- Job: upper tie of a combat robot's centre frame. It holds the two upright hinge pins of the jaws 90 mm apart and ties them to a post.
- Datum: midway between the hinges, x across, y to the rear. Hinges at (±45, 0).
- At each hinge a bronze bush of 36 mm is pressed in from above, with a flange 44 mm across and 2 mm thick. A 1 mm shim lies on the flange.
- The post (35 × 70 mm, y from -28 to 42) stands below, under a 4 mm deck. It offers M6 threads at (±9, -3) and (±9, 17), and 10 mm dowels at (0, -18) and (0, 32).
- Toothed sectors turn overhead, their undersides 15.5 mm above the deck. They reach 47 mm from each hinge, across the post.
- Jaw walls sweep past 43 mm from each hinge axis.
- Loads: 580 N m of twist on the post after a blow; 16 kN pulling the hinges apart when an opponent is gripped at the claws' root.
- One a year. Shock, grit.

The twist settles this piece. Over dowels 50 mm apart, 580 N m is 11.6 kN on each. In 12 mm of plate that is 97 MPa of bearing pressure, well within 7075-T6, which also keeps the frame light.

Twelve millimetres also fits the height: with flange and shim it makes 15 mm, and leaves 0.5 mm of float under the sectors.

The front dowel has a round hole. The rear one has a slot pointing at the first, so a small error in pitch can't jam the link, while the slot's sides still take the twist.

The M6 heads are countersunk. Only 3.5 mm remain above the link, and a 6 mm cap head would meet the sectors.

Ends of 28 mm radius leave 10 mm round each bush. The grip's 16 kN on 2 × 10 × 12 mm is 67 MPa. A short tail wraps the rear dowel.

The outline is laser cut. Bush seats, dowel seats and screw holes are then milled in one set-up, because their positions relative to each other matter.

CAD program (build123d, mm):

```python
"""Top link."""

import math
from build123d import *

HINGE = (45, 0)
BUSH_D = 36
LINK_T = 12
LINK_R = 28
POST_SCREWS = [(x, y) for x in (-9, 9) for y in (-3, 17)]
POST_DOWELS = [(0, -18), (0, 32)]
POST_DOWEL_D = 10
POST_DOWEL_SLOT = 12
LINK_TAIL = [((x, 33), 12) for x in (9, -9)]
CLEAR = {4: 4.5, 5: 5.5, 6: 6.6, 8: 9}  # clearance holes, ISO 273
SUNK_HEAD = 2.24  # ISO 10642
BASE = (Align.CENTER, Align.CENTER, Align.MIN)


def polar(r, angle, about=(0, 0)):
    return (about[0] + r * math.cos(math.radians(angle)), about[1] + r * math.sin(math.radians(angle)))


def bearing_of(p, q):
    return math.degrees(math.atan2(q[1] - p[1], q[0] - p[0]))


def tangent_normal(a, b):
    """Bearing of the outward normal of the line that runs from circle a to circle b, each (centre, radius)."""
    return bearing_of(a[0], b[0]) - math.degrees(math.acos((a[1] - b[1]) / math.dist(a[0], b[0])))


def belt(circles):
    """The face inside a belt laid anticlockwise round circles; radius 0 is a corner, a negative one a hollow."""
    normals = [tangent_normal(a, b) for a, b in zip(circles, circles[1:] + circles[:1])]
    edges = []
    for k, (centre, r) in enumerate(circles):
        arrive, leave = normals[k - 1], normals[k]
        if r:
            wrap = (leave - arrive) % 360 if r > 0 else -((arrive - leave) % 360)
            edges.append(Edge.make_three_point_arc(*(polar(r, arrive + wrap * f, centre) for f in (0, 0.5, 1))))
        ahead, ahead_r = circles[(k + 1) % len(circles)]
        edges.append(Edge.make_line(polar(r, leave, centre), polar(ahead_r, leave, ahead)))
    return Face(Wire(edges))


def rod(d, z0, z1, *at, mode=Mode.ADD):
    with Locations(*[(*p, z0) for p in at or [(0, 0)]]):
        Cylinder(d / 2, z1 - z0, align=BASE, mode=mode)


def bore(d, z0, z1, *at):
    rod(d, z0, z1, *at, mode=Mode.SUBTRACT)


def sunk_holes(size, z, way, *at):
    """Countersunk holes for ISO 10642 screws in the face at z, which looks along way (1 or -1)."""
    with Locations(*[Plane(origin=(*p, z), z_dir=(0, 0, way)) for p in at]):
        CounterSinkHole(CLEAR[size] / 2, SUNK_HEAD * size / 2, counter_sink_angle=90)


def dowel_seats(d, slot, thickness, first, second, play=0):
    """A hole for the first dowel, and for the second a slot that points at it."""
    bore(d, 0, thickness, first)
    with BuildSketch() as seat, Locations(second):
        SlotOverall(slot, d + play, rotation=bearing_of(first, second))
    extrude(seat.sketch, thickness, mode=Mode.SUBTRACT)


HINGES = [HINGE, (-HINGE[0], HINGE[1])]

with BuildPart() as link:
    extrude(belt([(HINGES[0], LINK_R), *LINK_TAIL, (HINGES[1], LINK_R)]), LINK_T, dir=(0, 0, 1))
    bore(BUSH_D, 0, LINK_T, *HINGES)
    sunk_holes(6, LINK_T, 1, *POST_SCREWS)
    dowel_seats(POST_DOWEL_D, POST_DOWEL_SLOT, LINK_T, *POST_DOWELS)

result = link.part
```
